A robot's lift motor turns its lead screw through one pair of gears; this is the driving one. Heights are from the plate below.

- Mating wheel: acetal, 52 teeth, module 1, 20 degree pressure angle, teeth from 8 to 18 mm. Axes 43 mm apart.
- Motor shaft: 6 mm, pointing down, its end at 10 mm. A flat 2.4 mm from the shaft's axis runs from 10 to 22 mm.
- The motor's boss ends at 25.5 mm, and the plate must not be touched.
- Walls stand 22 mm to either side of the axis.
- Torque: 0.11 N m in use, 0.59 N m if the motor stalls without its current limit. Up to 500 rpm, both ways.
- It must come off for service.

Quantity: ten a year, running in a dry room.

Axes 43 mm apart with 52 teeth on the wheel leave 2 × 43 - 52 = 34 teeth. The tip diameter is then 36 mm, which clears the walls by 4 mm.

I make it of C45, turned and reamed, with hobbed teeth. Stall puts 0.59 / 0.017 = 35 N on a tooth; over 9 mm of shared face that is about 10 MPa at its root. Steel on acetal also runs quietly with little grease.

The teeth are 10 mm wide and start at 7 mm. Above them a 16 mm hub runs up to 25 mm, half a millimetre short of the boss, so the bore grips the shaft over 15 mm.

An M3 set screw at 20 mm presses on the flat and comes out for service. The hub's wall is 5 mm, and with the flat's depth it takes a 5 mm screw wholly inside.

The part in CadQuery (millimetres):

```python
"""Lift pinion; z = 0 under its teeth, 7 mm above the plate."""

import math
import cadquery as cq

LEAD_IN = 0.5  # chamfer on the hub's upper end, at its rim and bore
MOTOR_SHAFT_D = 6
MODULE, PRESSURE_ANGLE, BACKLASH = 1, 20, 0.08
PINION_TEETH = 34
PINION_W = 10
PINION_HUB = 16
PINION_L = 18
PINION_SET_Z = 13


def sin(angle):
    return math.sin(math.radians(angle))


def cos(angle):
    return math.cos(math.radians(angle))


def polar(radius, angle):
    return radius * cos(angle), radius * sin(angle)


def flank(teeth, backlash):
    """(radius, half angle of the tooth) up one involute flank."""
    pitch = MODULE * teeth / 2
    base, root, tip = pitch * cos(PRESSURE_ANGLE), pitch - 1.25 * MODULE, pitch + MODULE

    def involute(r):
        angle = math.acos(min(base / r, 1))
        return math.tan(angle) - angle

    half = (math.pi * MODULE / 2 - backlash) / (2 * pitch) + involute(pitch)
    return [(r, math.degrees(half - involute(r))) for r in (root + (tip - root) * k / 5 for k in range(6))]


def spur_outline(teeth, backlash):
    """A whole spur gear with a tooth on +x."""
    side = flank(teeth, backlash)
    (root, at_root), (tip, at_tip) = side[0], side[-1]
    step = 360 / teeth
    gear = cq.Workplane("XY").moveTo(*polar(root, -at_root))
    for a in [k * step for k in range(teeth)]:
        gear = (
            gear.spline([polar(r, a - half) for r, half in side[1:]], includeCurrent=True)
            .threePointArc(polar(tip, a), polar(tip, a + at_tip))
            .spline([polar(r, a + half) for r, half in side[-2::-1]], includeCurrent=True)
            .threePointArc(polar(root, a + step / 2), polar(root, a + step - at_root))
        )
    return gear.close()


hub = cq.Workplane("XY").circle(PINION_HUB / 2).extrude(PINION_L)
set_screw = cq.Workplane("YZ", origin=(0, 0, PINION_SET_Z)).circle(3 / 2).extrude(PINION_HUB)  # M3 set screw

pinion = (
    spur_outline(PINION_TEETH, BACKLASH)
    .extrude(PINION_W)
    .union(hub)
    .faces(">Z")
    .workplane(origin=(0, 0, PINION_L))
    .hole(MOTOR_SHAFT_D)
    .faces(">Z")
    .edges()
    .chamfer(LEAD_IN)
    .cut(set_screw)
)

result = pinion
```
